In a press brake punch holder, this part holds a set of disc springs at 4 kN of preload, so that the set goes as one unit into a blind bore 25.5 mm across. Measured from the face under the first disc, the discs (25 mm outside, 12.2 mm bore) end at 13.12 mm, a loose ring with a 12.2 mm bore, ground to suit the height of its discs under the preload, follows to 16.62 mm, and then a standard M10 nut, 8.4 mm high. The first disc rests on its outer edge and flattens a little at every clamping, when 5.3 kN passes through to the bore's floor, at most 4 mm below the datum; the nut must give the same preload on all 1,500 sets a year, and only the floor end is free for holding the part meanwhile.

The preload should come from a length, not from a torque. The 12 mm stem is therefore 16.62 mm long, discs plus ring, and ends in a shoulder on which the nut is tightened. Beyond it is an M10 end of 8.4 mm with a 7.8 mm relief, the smallest section: 4,000 N / 47.8 mm² = 84 MPa from the discs, to which tightening the nut adds. C45, turned, suffices; the thin head's bending is to be tested.

The head is 25.2 mm across, which guides it in the 25.5 mm bore and supports the first disc's outer edge. It is 3.5 mm thick, inside the 4 mm available. Its seat is hardened and ground, because the disc's edge works on it.

A groove of 0.5 mm radius at the foot of the stem clears the first disc's bore as the disc flattens. A 6 mm hexagon socket in the head holds the part while the nut is tightened. It is 4 mm deep with 1 mm of chip room.

CAD program (FreeCAD, mm):

```python
"""Cartridge screw."""

import math

import FreeCAD as App
import Part
from FreeCAD import Vector

EDGE = 0.6
ROOT_R = 0.5  # radius of the groove at the foot of the stem
PITCH = {2.5: 0.45, 3: 0.5, 5: 0.8, 10: 1.5, 16: 2, 18: 4, 27: 1.5}
BOLT = 10
CHIP_ROOM = 1  # under a broached socket
NECK_D, NECK_L = 7.8, 2  # relief between an M10 thread and its shoulder
SLIDE_D, SEAT_H, STEM_D, SEAT_SOCKET, SEAT_SOCKET_DEPTH = 25.2, 3.5, 12, 6, 4
DISC_T = 1.5
DISC_CONE = 0.28
NESTED = 2
PACKS = 4
STACK_H = PACKS * (NESTED * DISC_T + DISC_CONE)
RING_T = 3.5
NUT_T = 8.4
STEM_L = STACK_H + RING_T  # the preload nut is tightened on this shoulder
STEM_END = STEM_L + NUT_T


def hexagon(across_flats, length):
    r = across_flats / 2 / math.cos(math.pi / 6)
    corners = [
        Vector(r * math.cos(i * math.pi / 3), r * math.sin(i * math.pi / 3), 0)
        for i in range(6)
    ]
    profile = Part.Face(Part.makePolygon(corners + corners[:1]))
    return profile.extrude(Vector(0, 0, length))


def lead(d):
    """The chamfer at the start of a thread."""
    return round(0.65 * PITCH[d], 1)


outline = Part.makePolygon([
    Vector(STEM_D / 2, 0, 0),
    Vector(SLIDE_D / 2, 0, 0),
    Vector(SLIDE_D / 2, 0, EDGE - SEAT_H),
    Vector(SLIDE_D / 2 - EDGE, 0, -SEAT_H),
    Vector(0, 0, -SEAT_H),
    Vector(0, 0, STEM_END),
    Vector(BOLT / 2 - lead(BOLT), 0, STEM_END),
    Vector(BOLT / 2, 0, STEM_END - lead(BOLT)),
    Vector(BOLT / 2, 0, STEM_L + NECK_L),
    Vector(NECK_D / 2, 0, STEM_L + NECK_L),
    Vector(NECK_D / 2, 0, STEM_L),
    Vector(STEM_D / 2, 0, STEM_L),
    Vector(STEM_D / 2, 0, 2 * ROOT_R),
])
# the undercut clears the first disc's bore as it flattens
undercut = Part.Arc(
    Vector(STEM_D / 2, 0, 2 * ROOT_R),
    Vector(STEM_D / 2 - ROOT_R, 0, ROOT_R),
    Vector(STEM_D / 2, 0, 0),
).toShape()
profile = Part.Face(Part.Wire(outline.Edges + [undercut]))
screw = profile.revolve(Vector(0, 0, 0), Vector(0, 0, 1), 360)

socket = hexagon(SEAT_SOCKET, SEAT_SOCKET_DEPTH)
socket.translate(Vector(0, 0, -SEAT_H))
screw = screw.cut(socket)
screw = screw.cut(
    Part.makeCylinder(SEAT_SOCKET / 2, SEAT_SOCKET_DEPTH + CHIP_ROOM, Vector(0, 0, -SEAT_H))
)

result = screw.removeSplitter()
Part.show(result)
```
